One block must join pump, tank return and valves on a radio-controlled carrier. Fifty a year, outdoors, at up to 14 MPa.

Datum: the middle valve's centre, on the top face; x runs along the row, y to the rear. Five valves with ISO 4401-03 faces stand in a row, each 46 wide. Four serve hoses with G3/8 fittings, 22 mm across flats, leaving at the front. The fifth is a relief stack that needs only pressure and return. Pump and return hoses arrive at the rear, also G3/8.

The inner two of those four get a flow regulator screwed in from the rear: G3/8 thread, 9 mm nose ending 31 mm deep, fed from the pressure line 17 mm deep.

Brackets below take four M8 screws at x = ±90, y = -22 and -2. Frame posts stand at x = -236 and +204, and a gauge cock needs 40 mm at the +x end: its body reaches out 39 mm, its knob 40 as it turns.

At fifty a year a milled block beats a casting: every passage is a straight drilling. At 14 MPa aluminium 6061-T6 is strong enough. Between pressure and service drillings about 3 mm is left. Round a 9 mm bore that is a thick wall, so the stress is 14 x (7.5² + 4.5²) / (7.5² - 4.5²) = 30 MPa, against a yield of about 240.

The block is 318 x 80 x 65. Stations at 60 mm give 14 mm between valves. The +x end lies at x = 162, which leaves 42 mm to the post, so the gauge cock's knob turns 2 mm clear of it. An end at x = 164 would leave 40 mm and no clearance: the knob would rub the post when turned.

Two 15 mm galleries run the full length, return 24 mm down and pressure 48 mm down, with 9 mm between them. Both lie 17 mm from the rear face, where the regulators take their oil. Cross drillings from the rear link them to each valve, and the open mouths are threaded for M10 plugs.

Service ports leave the front at 18 and 48 mm depth. The 30 mm between them keeps the 22 mm fittings apart. The gallery ends are threaded G3/8, for plugs or the cock.

The model, in build123d:

```python
"""Manifold."""

from math import radians, tan
from build123d import *

EDGE_BREAK = 0.3  # chamfer on cut edges that a hand meets
G38 = (16.66, 1.337)
STATION_PITCH = 60
STATIONS = [k * STATION_PITCH for k in range(-2, 3)]
MANIFOLD_X, MANIFOLD_Y, MANIFOLD_H = (-156, 162), (-35, 45), 65  # at the +x end the gauge cock's knob turns 2 mm clear of the post
VALVE_SCREWS = [(-15.5, -20.25), (-16.25, 20.25), (16.25, 20.25), (15.5, -20.25)]
PORT_P, PORT_T, PORT_A, PORT_B, PORT_D = (10.4, 1.25), (-10.4, 1.25), (0, -7.55), (0, 9.95), 7
A_DOWN, B_DOWN, PORT_DEEP, PORT_THREAD_L = 18, 48, 18, 15
T_DOWN, P_DOWN, GALLERY_Y, GALLERY_D = 24, 48, 28, 15  # drillings
INLET_AT, RETURN_AT = 90, STATIONS[-1] + PORT_T[0]  # ports in the back
CROSS_PLUG, CROSS_PLUG_L, CROSS_BORE = (10, 1), 7, 9
TRACK_STATIONS = (2, 1)
REGULATOR_L = 31
VALVE_TAP, VALVE_TAP_DRILL, MOUNT_TAP, MOUNT_TAP_DRILL = 10, 13, 16, 20
MOUNT_XS, MOUNT_YS = (-90, 90), (-22, -2)
X, Y, Z = Vector(1, 0, 0), Vector(0, 1, 0), Vector(0, 0, 1)


def at(point, z_dir=Z, x_dir=None):
    """A place whose z axis points along z_dir."""
    return Location(Plane(Vector(point), x_dir=x_dir or (Y if abs(Vector(z_dir).X) > 0.9 else X), z_dir=z_dir))


def half_section(points):
    """A closed outline of (radius, height), ready to revolve about z."""
    with BuildSketch(Plane.XZ) as sketch:
        Polygon(*points, align=None)
    return sketch.sketch


def drilling(point, way, d, depth, tip=True):
    """The room that a twist drill leaves: full diameter to depth, then its point."""
    with BuildPart() as hole:
        revolve(half_section([(0, 0), (d / 2, 0), (d / 2, depth), (0, depth + tip * d / 2 / tan(radians(59)))]), Axis.Z)
    return hole.part.moved(at(point, way))


REGULATOR_MOUTHS = [(STATIONS[k] + PORT_P[0], MANIFOLD_Y[1], -P_DOWN) for k in TRACK_STATIONS]
BACK_PORTS = [(INLET_AT, MANIFOLD_Y[1], -P_DOWN), (RETURN_AT, MANIFOLD_Y[1], -T_DOWN)]
CROSS_MOUTHS = [mouth for x in STATIONS for (u, _), down in ((PORT_P, P_DOWN), (PORT_T, T_DOWN)) if (mouth := (x + u, MANIFOLD_Y[1], -down)) not in REGULATOR_MOUTHS + BACK_PORTS]
MOUNTS = [(x, y) for x in MOUNT_XS for y in MOUNT_YS]


def manifold_drillings():
    """(mouth, way, diameter, depth, thread or None) for each hole; a thread is (major diameter, pitch, length)."""
    (left, right), (front, back) = MANIFOLD_X, MANIFOLD_Y
    holes = []
    for x in STATIONS:
        holes += [((x + u, v, 0), -Z, 4.2, VALVE_TAP_DRILL, (5, 0.8, VALVE_TAP)) for u, v in VALVE_SCREWS]
        for (u, v), down in ((PORT_P, P_DOWN), (PORT_T, T_DOWN)):
            holes += [((x + u, v, 0), -Z, PORT_D, down + 2, None), ((x + u, back, -down), -Y, PORT_D, back - v, None)]
    holes += [(mouth, -Y, CROSS_BORE, back - GALLERY_Y, (*CROSS_PLUG, CROSS_PLUG_L + 4)) for mouth in CROSS_MOUTHS]
    for x in STATIONS[:-1]:
        for (u, v), down in ((PORT_A, A_DOWN), (PORT_B, B_DOWN)):
            holes += [((x + u, v, 0), -Z, PORT_D, down + 2, None), ((x, front, -down), Y, GALLERY_D, PORT_DEEP, (*G38, PORT_THREAD_L)), ((x, front, -down), Y, PORT_D, v - front, None)]
    holes += [((x, GALLERY_Y, -down), way, GALLERY_D, (right - left) / 2 + 1, (*G38, PORT_THREAD_L)) for x, way in ((left, X), (right, -X)) for down in (T_DOWN, P_DOWN)]
    holes += [(mouth, -Y, GALLERY_D, PORT_DEEP, (*G38, PORT_THREAD_L)) for mouth in BACK_PORTS + REGULATOR_MOUTHS]
    holes += [(mouth, -Y, CROSS_BORE, REGULATOR_L + 1, None) for mouth in REGULATOR_MOUTHS]
    return holes + [((x, y, -MANIFOLD_H), Z, 6.8, MOUNT_TAP_DRILL, (8, 1.25, MOUNT_TAP)) for x, y in MOUNTS]


def make_manifold():
    with BuildPart() as part:
        with Locations((MANIFOLD_X[0], MANIFOLD_Y[0], -MANIFOLD_H)):
            Box(MANIFOLD_X[1] - MANIFOLD_X[0], MANIFOLD_Y[1] - MANIFOLD_Y[0], MANIFOLD_H, align=Align.MIN)
        chamfer(part.edges(), EDGE_BREAK)
        for mouth, way, d, depth, tapped in manifold_drillings():
            add(drilling(mouth, way, d, depth), mode=Mode.SUBTRACT, clean=False)
            if tapped:
                add(drilling(mouth, way, tapped[0], tapped[2], tip=False), mode=Mode.SUBTRACT, clean=False)
    return part.part


result = make_manifold()
```
